Two of these supports hold the deck of a portable robot platform 160 mm above the floor, one under each end, 1,600 a year. Measured from the support's mid-length and its outer side, everything fastens on one line 34 mm inward: the deck, 310 mm wide, by M8 screws at 0 and ±110 mm; two carrying handles by M8 screws at ±173 and ±323 mm, whose feet reach 14 mm past the screws; and M12 floor anchors at ±280 mm. The platform weighs 72 kg with its robot, the two lines of screws are 716 mm apart, and the robot can rock it with 333 N m in a wet paint shop.

One folded piece can give a top flange for the deck, a web for the height and a bottom flange for the anchors, with no welding. It is laser-cut from 5 mm S235, folded to a channel 160 mm high with 62 mm flanges, and painted.

The rocking moment puts 333 / 0.716 = 465 N on one rail, and half the weight adds 353 N. At 31.5 mm from the middle of the web that is 26 N m. Over the deck's 310 mm, the 5 mm flange sees about 20 MPa.

The length is 680 mm because the handles' feet end 337 mm from the middle. Seven 9 mm holes in the top flange take the M8 screws, and two 14 mm holes in the bottom flange take the anchors. The open side leaves a spanner room at the nuts.

The part in FreeCAD (millimetres):

```python
"""Rail."""

import FreeCAD as App
import Part
from FreeCAD import Vector

CLEARANCE = {3: 3.4, 4: 4.5, 5: 5.5, 6: 6.6, 8: 9}
DECK = (784, 310, 10)
RAIL, RAIL_SHEET, RAIL_BEND = (62, 680, 160), 5, 6
HANDLE_HOLES = 150
HANDLE_AT = 248
RAIL_HOLES_AT, DECK_HOLES = 358, (-110, 0, 110)
ANCHORS, ANCHOR_HOLE = (-280, 280), 14  # for M12 floor anchors

HANDLE_SCREWS = [s * HANDLE_AT + t * HANDLE_HOLES / 2 for s in (-1, 1) for t in (-1, 1)]


def rounded_block(inset, radius):
    """The rail's envelope, inset from the web and flanges, with its two long web edges rounded."""
    flange, length, height = RAIL
    block = Part.makeBox(flange - inset, length, height - 2 * inset, Vector(inset, -length / 2, inset))
    edges = [e for e in block.Edges
             if abs(e.CenterOfMass.x - inset) < 1e-6 and abs(e.CenterOfMass.y) < 1e-6]
    return block.makeFillet(radius, edges)


def make_rail():
    height = RAIL[2]
    channel = rounded_block(0, RAIL_BEND + RAIL_SHEET).cut(rounded_block(RAIL_SHEET, RAIL_BEND))
    x = DECK[0] / 2 - RAIL_HOLES_AT
    # deck and handles
    holes = [Part.makeCylinder(CLEARANCE[8] / 2, RAIL_SHEET, Vector(x, y, height - RAIL_SHEET))
             for y in (*DECK_HOLES, *HANDLE_SCREWS)]
    # floor anchors
    holes += [Part.makeCylinder(ANCHOR_HOLE / 2, RAIL_SHEET, Vector(x, y, 0)) for y in ANCHORS]
    return channel.cut(holes)


result = make_rail()
Part.show(result)
```
